- End fitting of a robot's forearm, on which the wrist pivots.
- Datum: pivot axis and the arm's middle plane.
- Forearm tube: Ø25 outside, Ø22 inside, ends 26 from the axis. A Ø3 pin crosses it 38 from the axis, parallel to the axis.
- Two flanged bearings, 10 × 22 × 6 with flange 25 × 1.5, outer faces at ±13, inner rings clamped on an axle. A Ø12 spacer fills the 14 between them.
- The wrist bracket's arms stand at ±14, and its cross web 17 in front of the axis. The cable goes through the web at the height of the axis.
- A 3.2 mm cable runs from the tube over the spacer to the wrist, while the forearm moves between 5° above level and 85° below. Its bend radius shouldn't fall below three cable diameters.
- Bearing loads: 1,110 N on one, 850 N on the other.
- Make 20 a year.

The cable decides this shape: it has to cross the pivot between the bearings and still bend gently. So I cut a groove 11 mm wide across the upper side, between the two bearing seats. Its floor lies 4 mm below the axis, which lets the cable drop towards the wrist without rubbing on the nose when the forearm is level.

Round that, the eye is a block of 6061, milled, 24 mm wide with a 14.5 mm nose radius. It clears the bracket's web by 2.5 mm and leaves about 3.5 mm round the bearings.

The bearings are bonded in a bore 0.03 mm loose. One flange rests on its recess floor and the other has 0.6 mm of room, so clamping the inner rings doesn't load the balls.

A Ø21.8 spigot, 24 mm long and hollowed to Ø19, is bonded and pinned in the tube. A collar of the tube's diameter meets its end.

CAD program (CadQuery, mm):

```python
"""Wrist eye."""

from math import acos, atan2, cos, hypot, sin
import cadquery as cq

GLUE = 0.2  # play on the diameter of a bonded spigot or socket
LEAD_IN = 0.4
B6900 = (10, 22, 6)
F6900 = (25, 1.5)
SLIP, FLOAT = 0.03, 0.6  # a bonded outer ring's play in its seat, and the room under a flange that must not bear
TIGHT = 0.02  # a pin is pressed into a hole reamed so much under its size
FORE_D, TUBE_WALL = 25, 1.5
EYE_END = 26
COLLAR = 6
SPIGOT = 24
EYE_Z = 12
PIVOT_Z = 13
EYE_R = 14.5
EYE_GROOVE, EYE_GROOVE_FLOOR, EYE_HOLLOW_FLOOR = 11, -4, 15  # the groove's floor lies below the axis, so that the cable clears the nose with the forearm level
FORE_SPIGOT = FORE_D - 2 * TUBE_WALL - GLUE


def flanged_seat(size, flange, face, back):
    """The bore for two flanged bearings whose backs lie at +-back, and the recesses for their flanges. The near flange stops on its floor; the far one floats."""
    high = back - flange[1]
    low = -(back - flange[1] - FLOAT)
    bore, recess = (size[1] + SLIP) / 2, (flange[0] + 1) / 2
    return (
        cq.Workplane("XZ")
        .polyline([
            (0, -face),
            (recess, -face),
            (recess, low),
            (bore + LEAD_IN, low),
            (bore, low + LEAD_IN),
            (bore, high - LEAD_IN),
            (bore + LEAD_IN, high),
            (recess, high),
            (recess, face),
            (0, face),
        ])
        .close()
        .revolve(360, (0, 0), (0, 1))
    )


neck, half = EYE_END - COLLAR, FORE_D / 2 + 0.5

# the eye, with flanks tangent to its round end
out = atan2(half, neck) + acos(EYE_R / hypot(neck, half))
tx, ty = EYE_R * cos(out), EYE_R * sin(out)
eye = (
    cq.Workplane("XY")
    .moveTo(tx, -ty)
    .lineTo(neck, -half)
    .lineTo(neck, half)
    .lineTo(tx, ty)
    .threePointArc((-EYE_R, 0), (tx, -ty))
    .close()
    .extrude(EYE_Z, both=True)
)

# a collar of the tube's size and the spigot that goes into the tube
collar = cq.Workplane("YZ", origin=(neck, 0, 0)).circle(FORE_D / 2).extrude(COLLAR)
spigot = (
    cq.Workplane("YZ", origin=(EYE_END, 0, 0))
    .circle(FORE_SPIGOT / 2)
    .extrude(SPIGOT)
    .faces(">X")
    .edges()
    .chamfer(LEAD_IN)
)

# the cable's way
groove = (
    cq.Workplane("XY")
    .box(neck + 2 * EYE_R, 2 * EYE_R, EYE_GROOVE, centered=(False, False, True))
    .edges("|Y")
    .fillet(4.2)
    .translate((-2 * EYE_R, EYE_GROOVE_FLOOR, 0))
)

hollow = (
    cq.Workplane("YZ", origin=(EYE_HOLLOW_FLOOR, 0, 0))
    .circle(19 / 2)
    .extrude(EYE_END + SPIGOT - EYE_HOLLOW_FLOOR)
)
pin = (
    cq.Workplane("XY", origin=(EYE_END + SPIGOT / 2, 0, 0))
    .circle((3 - TIGHT) / 2)
    .extrude(FORE_D / 2, both=True)
)

result = (
    eye.union(collar)
    .union(spigot)
    .cut(groove)
    .cut(flanged_seat(B6900, F6900, EYE_Z, PIVOT_Z))
    .cut(hollow)
    .cut(pin)
)
```
